A motor's connector box needs a seal between its top and the plate that closes it. Both are 59 mm square with 1.5 mm corner radii; take their common centre as datum.

The box is hollow inside: a cross, 48 mm long each way with arms 28 mm wide. Four M4 screws on a 40 mm square pull the plate down and, through toothed washers under their heads, earth it to the box. Round each screw, under the plate, lies a steel washer, 9 mm outside and 0.8 mm thick, which sets the gap. Four M3 screw ends poke 1.1 mm out of the plate's underside on a 24.6 mm square, and leads come up through the middle.

Outside there is coolant and oil mist. The box is opened for repairs. 1,500 a year.

Oil mist points to nitrile rubber, and a flat outline to a single stroke of a steel-rule die.

The sheet is 1 mm thick. The steel washers stop the plate at 0.8 mm, so the rubber is squeezed by 20% however hard the screws are driven. Rubber under the screws alone would creep and let them go slack.

The screw holes are 9.5 mm, which drops over the 9 mm washers and leaves 4.75 mm of rubber out to the edge. At the ends of the cross's arms the sealing land is 5.5 mm wide. The weak spot is between each screw hole and the cross's arms, where only 1.3 mm of rubber lies on the box. The toothed washers don't seal, so oil or coolant that creeps down past a screw has just this strip left to cross. It is squeezed like the rest, but a first motor should be sprayed and opened to prove it before the series.

The opening is 30 mm square. The M3 ends span 27.6 mm, so they pass inside it and can't lift or cut the rubber. The outline matches the box, which lets the fitter line it up by its edges.

The part in build123d (millimetres):

```python
"""Box gasket. A steel washer lies in each screw hole, so that the plate is clamped and earthed metal on metal"""

from build123d import *

GASKET_T = 1
BOX = 59
BOX_CORNER_R = 1.5
GASKET_OPENING = 30
PLATE_SCREWS = 40
STOP_HOLE_D = 9.5


def box_outline(hole_d):
    with BuildSketch() as outline:
        RectangleRounded(BOX, BOX, BOX_CORNER_R)
        with GridLocations(PLATE_SCREWS, PLATE_SCREWS, 2, 2):
            Circle(hole_d / 2, mode=Mode.SUBTRACT)
    return outline.sketch


with BuildPart() as gasket:
    extrude(box_outline(STOP_HOLE_D), amount=GASKET_T)
    with BuildSketch():
        RectangleRounded(GASKET_OPENING, GASKET_OPENING, BOX_CORNER_R)
    extrude(amount=GASKET_T, mode=Mode.SUBTRACT)

result = gasket.part
```
